An arm's forearm must be carried from its elbow joint, whose axis stands square to it. Put the origin where the joint's axis z meets the forearm's axis x. The joint's output, 118 mm across, faces z = 53.7; it brings a 113 mm pilot 5 mm deep and ten M4 screws on radius 50, the first 18° from x. An M3 set screw, driven in from the -x side 2.7 mm below that face, enters a notch in the pilot and fixes its angle. The forearm is a tube of 75 mm outside diameter that begins at x = 76, bored to 71.6 mm for a depth of 23 mm, and is bonded on with a 4 mm dowel 11 mm from its end, on its +z side. A bundle of wires with a 9 mm plug passes through. The joint drives with 150 N m and can see 273 N m when its brake slips. People work beside it, so it must have no sharp edges. Yearly need: 3,000.

A hollow bend that narrows from 118 to 75 mm has no flat side to clamp or mill from, and 3,000 a year carries a die. It is gravity die cast in A356 with a core, used as cast, machined at both ends and powder coated.

The skin leaves the port and meets the tube without a crease, which suits hands and metal flow alike. The wall is 4 mm. Under the port's recess it thickens to about 10 mm, so that the M4 threads can go 7.3 mm deep.

At the other end a spigot 71.54 mm across and 22 mm long leaves 0.03 mm a side for glue. Its bore is 63 mm, wide enough for the plug. Even with the full 273 N m at its root, the stress is 273,000 / 14,300 = 19 MPa. A 4 mm hole at x = 87 takes the dowel, which sets the forearm's angle while the glue cures.

The part in build123d (millimetres):

```python
"""Elbow counterpart."""

from math import copysign, cos, radians, sin
from types import SimpleNamespace as Sizes
from build123d import *

SHOULDER_OFFSET = 135.7
WRIST_SIDE = 109.15  # axis 5 beside axis 1
WRIST_OFFSET = 94.65
ELBOW_OFFSET = SHOULDER_OFFSET + WRIST_OFFSET - WRIST_SIDE
PITCH = {2: 0.4, 2.5: 0.45, 3: 0.5, 4: 0.7, 5: 0.8, 6: 1, 8: 1.25, 10: 1.5, 12: 1.75}
LEAD_IN = 0.5
FIT = 0.02  # a side, off a pilot
BOND = 0.03  # glue line
BAND_W = 5
RING_W = 2
LIP = 2
ALIGN_DEPTH, ALIGN_SINK, ALIGN_LEN, ALIGN_NOTCH = 2.7, 0.1, 5, 3.1  # the alignment screw below a port's rim
STAR_GAP = 1.2
STAR_T = 1.5
LINING_T = 0.8
SEAL_LAND = 1.5
SPACER_H = 10
SPACER_STUD = 10
COOLER_T = 2
PAD_GAP = 1
BOARD_T = 1.6
SHIM_T = 0.3  # under the brake's disc spring; picked from 0.1 to 0.7 to suit each stack
BEARING_FLANGE = (0.75, 0.8)
READER, AIR_GAP = (5, 8, 3), 0.5
CODE_HUB_H = 5.5
BUS, DOUBLE_BUS, FUSED = ["+48V", "GND", "A", "B"], ["+48V", "+48V", "GND", "GND", "A", "B"], "+48V_WRIST"  # the bus sockets' nets, from pin 1 on
LARGE = Sizes(
    name="Large", r=59, inner=55, out=67.5, port=SHOULDER_OFFSET - 67.5, blend=1, rim=38.5,
    crown=68, crown_r=700, crown_tilt=5, shoulder=7, label=0,
    column_r=49, columns=(45, 135, 225, 315), posts=(35, 30, 30, 35),
    m=4, bolts=10, bolt_r=50, bolt_len=12, recess=56.5, play=0.07, recess_h=5, mouth=45, keyhole=9.6, twist=11.5,
    # reducer
    frame=25, seat=-31.5, gear_r=55, gear_len=33, ring_h=20, hat_h=3, gear_bolts=12, gear_bolt_r=51, gear_bolt_len=30,
    spline_r=42.5, teeth_r=31.5, out_bolts=12, out_bolt_r=38.5, out_bolt_len=10, roller=6, rollers=36,
    cam_h=12, cam_web=7, cam_m=3, cam_bolt_len=12, rated=67, peak=150, gear_grams=(520, 120, 480, 140, 50),
    # motor and shaft
    web=6, floor=12, hub=28, sleeve=46.5, stator_r=42.5, stack_z=-15, stack=13, winding=5.5, gap_r=31.5, rotor_bore=25.5,
    slots=18, poles=20, torque=1.4, kt=0.127, amps=11, peak_amps=15.6, motor_grams=(170, 125, 120),
    shaft_bore=9.5, seal=(32, 45, 4), front=(35, 47, 7), rear=(30, 42, 7), bearings=("ball bearing 6807-2RS", "ball bearing 6806-2RS"),
    plate_top=14, plate_h=9, plate_flange=4, skirt=0, plate_r=53.5, plate_flat=44.5,
    tube_r=8.5, tube_wall=1, tube_seal=(17, 35, 5), tube_bearing=(17, 23, 4), tube_unit="flanged ball bearing F6703-2RS",
    # brake, encoders and board; a spring has its thickness, free height, (fitted height) and force
    pin_r=34, pin_at=180, star_hub=21, spoke=6, clip=(1.5, 28.6, 5, 3.5), disc=(0.5, 1.25, 0.65, 200), shim=42, wave=(0.5, 3, 50),
    code_r=(22, 19), board_r=54, notch=(44, 14), lead_r=36.5, lead_at=335, lead_d=8, dowels_at=(54, 234),
    plug_h=16, arch=13, bus={"J1": DOUBLE_BUS, "J2": DOUBLE_BUS, "J5": [FUSED, *BUS[1:]]}, bundle=5.2, ties={"J1": (0, 22.5, 270), "J2": (38, 7, 320)},
    plugs={"J1": "Nano-Fit 2x3", "J2": "Nano-Fit 2x3", "J3": "MR30", "J5": "Nano-Fit 2x2"}, wire="AWG16", lead_pitch=2.1, lead_lengths=(98, 20),
    sockets={"J1": (0, 38, 0), "J2": (29, 17, 90), "J3": (0, -44, 0), "J4": (-34, 22, 180), "J5": (13, 37, 0)},
)
SMALL = Sizes(
    name="Small", r=37.5, inner=34, out=47.3, port=WRIST_OFFSET - 47.3, blend=1.6, rim=27.5,
    crown=61, crown_r=400, crown_tilt=0, shoulder=6, label=0.6,
    column_r=29, columns=(60, 180, 300), posts=(20, 20, 20),
    m=3, bolts=8, bolt_r=30.5, bolt_len=10, recess=35.5, play=0.03, recess_h=4.5, mouth=26.5, keyhole=7, twist=14,
    # reducer
    frame=14, seat=-22, gear_r=35, gear_len=23.5, ring_h=12, hat_h=2.5, gear_bolts=8, gear_bolt_r=32, gear_bolt_len=20,
    spline_r=25, teeth_r=18, out_bolts=8, out_bolt_r=22, out_bolt_len=8, roller=3.5, rollers=36,
    cam_h=8, cam_web=4, cam_m=2, cam_bolt_len=8, rated=7.8, peak=28, gear_grams=(165, 40, 150, 40, 15),
    # motor and shaft
    web=5, floor=9.5, hub=19, sleeve=28, stator_r=25, stack_z=-5.5, stack=14, winding=4, gap_r=17.5, rotor_bore=13,
    slots=12, poles=14, torque=0.42, kt=0.1, amps=1.5, peak_amps=3.7, motor_grams=(95, 28, 48),
    shaft_bore=5.5, seal=(19, 30, 4), front=(20, 32, 7), rear=(17, 26, 5), bearings=("ball bearing 6804-2RS", "ball bearing 6803-2RS"),
    plate_top=21, plate_h=7, plate_flange=5, skirt=1.5, plate_r=33, plate_flat=26,  # the flange's seat lies under the sloping rim at all three posts
    tube_r=5, tube_wall=0.9, tube_seal=(10, 22, 4), tube_bearing=(10, 15, 4), tube_unit="flanged ball bearing F6700-2RS",
    # brake, encoders and board
    pin_r=20, pin_at=120, star_hub=13, spoke=4, clip=(1, 16.2, 3.8, 2.3), disc=(0.3, 0.85, 0.4, 57), shim=25, wave=(0.3, 2, 28),
    code_r=(16, 12.5), board_r=33, notch=(25, 10), lead_r=21, lead_at=234, lead_d=5.5, dowels_at=(166, 314),
    plug_h=10, arch=9, bus={"J1": BUS, "J2": BUS}, bundle=3, ties={"J1": (-11.5, -10, 30), "J2": (20.5, 3, 310)},
    plugs={"J1": "DF11 2x2", "J2": "JST XH 4", "J3": "Nano-Fit 3"}, wire="AWG22", lead_pitch=1.2, lead_lengths=(62, 15),
    sockets={"J1": (-20.5, 0, 90), "J2": (18, 14, 90), "J3": (5, -25, 0), "J4": (4.5, 25.5, 270)},
)
for s in (LARGE, SMALL):
    s.face = -s.out - s.recess_h  # the output flange's mating face
    s.pilot = s.recess - s.play
    s.notch_r = s.r - ALIGN_SINK - ALIGN_LEN + ALIGN_NOTCH / 2
    s.lip_end = -s.out + RING_W + BAND_W - LIP
    s.spline_z = s.seat - s.gear_len
    s.ring_z = s.seat - s.hat_h - s.ring_h
    s.cam_z = s.spline_z + 1.5
    s.cam_seat = s.cam_z + s.tube_seal[2] + 0.5 + s.cam_m  # under the heads of the wave generator's screws
    s.nose = s.cam_seat + s.cam_web  # the shaft's front end
    s.nose_r, s.tail_r = s.seal[0] / 2, s.rear[0] / 2 - FIT  # the bearings slip over both ends
    s.cam_bolt_r = (s.nose_r + s.shaft_bore) / 2
    s.front_z = s.seat + s.seal[2] + SEAL_LAND
    s.hub_top = s.front_z + s.front[2]
    s.rear_z = s.plate_top - s.plate_h
    s.sleeve_top = s.plate_top - s.plate_flange
    s.star_z = s.plate_top + STAR_GAP
    s.clip_z = s.star_z + STAR_T + LINING_T + SHIM_T + s.disc[2]
    s.clip_top = s.clip_z + s.clip[0]
    s.cooler_z = s.plate_top + SPACER_H
    s.board_z = s.cooler_z + COOLER_T + PAD_GAP
    s.board_top = s.board_z + BOARD_T
    s.tube_bearing_z = s.cooler_z + COOLER_T + BEARING_FLANGE[1] - s.tube_bearing[2]
    s.shaft_top = s.tube_bearing_z - AIR_GAP
    s.code_z = s.board_top + READER[2] + AIR_GAP
    s.tube_top = s.code_z + CODE_HUB_H - 0.7
    s.port_thread = s.bolt_len - s.recess_h - s.m / 5 + 1.6 * PITCH[s.m]
    s.gear_thread = s.gear_bolt_len - s.ring_h - s.hat_h + 1.6 * PITCH[s.m]
    s.column_thread = SPACER_STUD - s.plate_flange + 1
    s.reader_r = [r - READER[0] / 2 for r in s.code_r]
    s.tie_h = s.plug_h + s.arch - s.bundle / 2
FORE_WALL, SPIGOT, SPIGOT_WALL = 2, 22, 4  # the tubes are bonded on spigots
FORE_SEAT = 35.8
CLOCK_PIN = (4, 8)
ELBOW_PORT, ELBOW_END, ELBOW_FULL, ELBOW_WALL = ELBOW_OFFSET - LARGE.out, 76, 0.62, 4
UP = (Align.CENTER, Align.CENTER, Align.MIN)


def polar(r, angle):
    return r * cos(radians(angle)), r * sin(radians(angle))


def circle_of(r, count, start=0.5):
    """Evenly spaced points, the first so many steps from +x."""
    return [polar(r, (k + start) * 360 / count) for k in range(count)]


def outline(points, plane=Plane.XZ):
    """A closed sketch through points; a third number rounds that corner."""
    with BuildSketch(plane, mode=Mode.PRIVATE) as sketch:
        Polygon(*[p[:2] for p in points], align=None)
        for u, v, r in (p for p in points if len(p) == 3):
            fillet(sketch.vertices().sort_by_distance((u, v, 0))[0], r)
    return sketch.sketch


def rods(points, d, start, end, plane=Plane.XY, mode=Mode.ADD):
    with Locations(*[plane.location * Pos(x, y, min(start, end)) for x, y in points]):
        Cylinder(d / 2, abs(end - start), align=UP, mode=mode)


def holes(points, d, start, end, plane=Plane.XY):
    rods(points, d, start, end, plane, Mode.SUBTRACT)


def tap_drill(m):
    return {8: 6.8, 12: 10.2}.get(m, round(m - PITCH[m], 2))


def tapped(points, m, start, end, plane=Plane.XY):
    """Blind threads, with the tap drill's run-on."""
    holes(points, m, start, end, plane)
    holes(points, tap_drill(m), end, end + copysign(1.6 * PITCH[m], end - start), plane)


MIDDLE = [(0, 0)]


def port_seat(s, plane=Plane.XY):
    """What every port has: the recess that centres a flange, its threads, and the alignment screw's thread."""
    section = Plane(plane.origin, plane.x_dir, -plane.y_dir)
    recess = [(0, -s.recess_h), (s.recess, -s.recess_h), (s.recess, -LEAD_IN), (s.recess + 2 * LEAD_IN, LEAD_IN), (0, LEAD_IN)]
    revolve(outline(recess, section), Axis(plane.origin, plane.z_dir), mode=Mode.SUBTRACT)
    tapped(circle_of(s.bolt_r, s.bolts), s.m, -s.recess_h, -s.recess_h - s.port_thread, plane)
    holes([(0, -ALIGN_DEPTH)], 3, s.recess - 1, s.r + 2, Plane(plane.origin, plane.y_dir, plane.x_dir))


def elbow_body(wall=0):
    """A full, tapering bend that leaves the port (across z) and meets the forearm (across x) without a crease."""
    wide, narrow, patches = LARGE.r - wall, SMALL.r - wall, []
    for side in (1, -1):
        half_circle = [(1, 0), (1, 2 * side), (-1, 2 * side), (-1, 0)]
        port = [Vector(wide * u, wide * v, ELBOW_PORT) for u, v in half_circle]
        end = [Vector(ELBOW_END, narrow * v, narrow * u) for u, v in half_circle]
        leaving = [p + Vector(0, 0, ELBOW_FULL * (e.Z - p.Z)) for p, e in zip(port, end)]
        meeting = [e + Vector(ELBOW_FULL * (p.X - e.X), 0, 0) for p, e in zip(port, end)]
        patches.append(Face.make_bezier_surface([port, leaving, meeting, end], [[1, 1 / 3, 1 / 3, 1]] * 4))
    rims = [edge for patch in patches for edge in patch.edges() if abs((edge @ 0.5).Y) > 1]
    caps = [Face(Wire(pair)) for pair in ShapeList(rims).group_by(SortBy.LENGTH, tol_digits=2)]
    return Solid(Shell(patches + caps))


def elbow_room(reach=1):
    """The cored inside, open through the port and through the spigot"""
    s = LARGE
    ring = ELBOW_PORT - s.recess_h - s.port_thread - 3
    with BuildPart() as room:
        add(elbow_body(ELBOW_WALL))
        split(bisect_by=Plane.XY.offset(ring), keep=Keep.BOTTOM)
        split(bisect_by=Plane.YZ.offset(ELBOW_END - 5), keep=Keep.BOTTOM)
        rods(MIDDLE, 2 * s.mouth, ring, ELBOW_PORT + reach)
        rods(MIDDLE, 2 * (SMALL.r - FORE_WALL - SPIGOT_WALL), ELBOW_END - 5, ELBOW_END + SPIGOT + reach, Plane.YZ)
    return room.part


spigot, end = FORE_SEAT - BOND, ELBOW_END + SPIGOT
with BuildPart() as piece:
    add(elbow_body())
    revolve(outline([(ELBOW_END, 0), (ELBOW_END, spigot), (end - LEAD_IN, spigot), (end, spigot - LEAD_IN), (end, 0)]), Axis.X)
    add(elbow_room(), mode=Mode.SUBTRACT)
    port_seat(LARGE, Plane((0, 0, ELBOW_PORT), (-1, 0, 0), (0, 0, 1)))
    holes([(ELBOW_END + SPIGOT / 2, 0)], CLOCK_PIN[0], 0, SMALL.r)

result = piece.part
```
